One housing must serve both the base and the shoulder joint of a rover arm. Heights run from its output end. A 50 × 80 × 13 crossed roller bearing sits there, its outer ring standing 2 mm proud to centre and be clamped by the next piece, whose recess for it is 1.8 mm deep. Behind it turns a 63.5 mm gear cup. The fixed ring gear, 85 mm across and 10 mm thick, seats at 36.8 mm with sixteen M4 screws on 75 mm, whose heads are 4 mm high. At the motor end a cover's 85 mm spigot enters 4 mm. The base joint is held by the output end and the shoulder by the motor end; both neighbours have six M4 holes and two 4 mm dowels on 93.5 mm, the dowels opposite each other and each midway between two screws. Peak torque is 176 N·m. The housing passes a 104 mm hole, and a seal for 98 to 105 mm shafts grips it at the motor end. Grease stays in, dust out; two a year.

The bearing and ring gear must share one axis, so I turn the housing from 6061 and drill both ends on the mill afterwards. The two seats open at opposite ends, so before I turn the second I true the housing to the first with a dial gauge, within 0.01 mm.

The bearing seat is 11 mm deep for a 13 mm bearing, which leaves the ring 2 mm proud. A 67 mm bore clears the gear cup by 1.75 mm all round, then opens to 85 mm for the ring gear. With a length of 57 mm, the cover's spigot stops 2.2 mm above the gear's screw heads.

Both ends have the same pattern of threads and dowel holes, so one part fits either joint. The dowels take the torque: 176 N·m across 93.5 mm is 1.9 kN each, or 59 MPa on 8 mm of a 4 mm pin.

The outside is 102 mm, which suits the seal and the hole. Between the threads of the two ends, a waist of 87 mm over 15 mm length saves 90 g. It ends 6.8 mm short of the ring gear's seat, which keeps full metal under it.

The part in build123d (millimetres):

```python
"""Gear housing. Its output end lies at z = 8, its motor end at z = 65. The bearing's outer ring stands out of it as a pilot; two dowels in either end take the gear's reaction. The waist ends well under the circular spline's seat."""

from math import cos, radians, sin
from build123d import *

PITCH = {2.5: 0.45, 3: 0.5, 4: 0.7, 5: 0.8, 6: 1, 8: 1.25, 12: 1.75}
LEAD_IN = 0.4  # chamfer on turned edges
PRESS = 0.02  # half of it is taken off the seat of the bearing's outer ring, which makes 79.99
NIP = 0.2  # gap left between the housing and the piece that clamps the bearing's ring, whose width may be 0.12 under size
REAM = 0.2  # left for the reamer
BIG = dict(size=25, ratio=160, torque=87, bearing=(50, 80, 13), flange=6, shoulder=57, out=(42, 12, 4), dowel=(5, 75), cup=63.5, cup_l=21.8, boss=40, pilot=20, flex=(30, 8, 6),
           spline=(85, 10), spline_fix=(75, 16, 4), hub=(25, 15.2), shaft=11, key=4, od=102, bore=67, top=65, case_pcd=93.5, clock=7.5, brake=56, brake_pcd=49)
SMALL = dict(size=20, ratio=100, torque=40, bearing=(40, 65, 10), flange=6, shoulder=46, out=(31, 4, 5), dowel=(4, 0), cup=50.8, cup_l=21.3, boss=32, pilot=16, flex=(24, 8, 5),
             spline=(70, 7.5), spline_fix=(62, 12, 3), hub=(21, 12.2), shaft=9, key=3, od=94, bore=54, top=52, case_pcd=85, clock=22.5, brake=46, brake_pcd=38)
for g in (BIG, SMALL):
    g["cup_z"] = g["flange"] + g["bearing"][2] + 4
    g["spline_z"] = g["cup_z"] + g["cup_l"]
    g["wall"] = 0.012 * g["cup"]
    g["boss_t"] = 7 * g["wall"]
CASE_SCREWS = 6
WAIST = (87, 23, 38)
RING_PILOT, CASE_PIN, CASE_PIN_IN = 1.8, (4, 14), 8  # the big bearing's outer ring enters the piece that clamps it; the housing's dowels
CASE_FACE = BIG["flange"] + RING_PILOT + NIP
DOWN = (Align.CENTER, Align.CENTER, Align.MAX)


def polar(r, angle):
    return r * cos(radians(angle)), r * sin(radians(angle))


def ring_of(pcd, count, start=0):
    return [polar(pcd / 2, start + 360 * k / count) for k in range(count)]


def on(origin, z_dir, x_dir=None):
    """A place at origin whose z points along z_dir."""
    return Location(Plane(origin, x_dir or ((1, 0, 0) if abs(z_dir[0]) < 0.9 else (0, 1, 0)), z_dir))


def face_of(points):
    return Face(Wire.make_polygon([Vector(*p) for p in points]))


def half_section(points, edge=LEAD_IN):
    """The section of a round piece from (diameter, height) corners, with its outside corners chamfered."""
    pts = [Vector(d / 2, z) for d, z in points]
    turn = sum(a.cross(b).Z for a, b in zip(pts, pts[1:] + pts[:1]))
    out = []
    for a, b, c in zip(pts[-1:] + pts, pts, pts[1:] + pts[:1]):
        u, v = (b - a).normalized(), (c - b).normalized()
        sharp = edge and b.X > 0 and u.cross(v).Z * turn > 0 and abs(u.dot(v)) < 0.1 and min((b - a).length, (c - b).length) > 2.4 * edge
        out += [b - u * edge, b + v * edge] if sharp else [b]
    return face_of([(p.X, 0, p.Y) for p in out])


def sleeve(bore, outside, low, high, edge=LEAD_IN):
    return half_section([(bore, low), (outside, low), (outside, high), (bore, high)], edge)


def bore(d, depth):
    Cylinder(d / 2, depth, align=DOWN, mode=Mode.SUBTRACT)


def tapped(d, depth):
    """A blind thread, with its tap drill three pitches deeper."""
    bore(d, depth)
    bore(round(d - PITCH[d], 1), depth + 3 * PITCH[d])


def reamed(d, depth):
    """A blind dowel hole, with its drill 2 deeper."""
    bore(d, depth)
    bore(d - REAM, depth + 2)


def level(z, points):
    return Locations([(x, y, z) for x, y in points])


def under(z, points):
    return Locations([on((x, y, z), (0, 0, -1)) for x, y in points])


def case_screws(g, turned=0):
    return ring_of(g["case_pcd"], CASE_SCREWS, 30 + turned)


def case_pins(turned=0):
    return ring_of(BIG["case_pcd"], 2, turned)


def spline_screws(g):
    return ring_of(*g["spline_fix"][:2])


g, seat, w = BIG, BIG["bearing"][1] - PRESS / 2, BIG["bearing"][2]
with BuildPart() as p:
    revolve(half_section([(seat, CASE_FACE), (g["od"], CASE_FACE), (g["od"], g["top"]), (g["spline"][0], g["top"]), (g["spline"][0], g["spline_z"]),
                          (g["bore"], g["spline_z"]), (g["bore"], g["flange"] + w), (seat, g["flange"] + w)]), Axis.Z)
    revolve(sleeve(WAIST[0], g["od"] + 1, *WAIST[1:], 0), Axis.Z, mode=Mode.SUBTRACT)
    with under(CASE_FACE, case_screws(g)):
        tapped(4, 11)
    with level(g["top"], case_screws(g)):
        tapped(4, 12)
    for end in (under(CASE_FACE, case_pins()), level(g["top"], case_pins())):
        with end:
            reamed(CASE_PIN[0], CASE_PIN_IN + 1)
    with level(g["spline_z"], spline_screws(g)):
        tapped(4, 12)

result = p.part
```
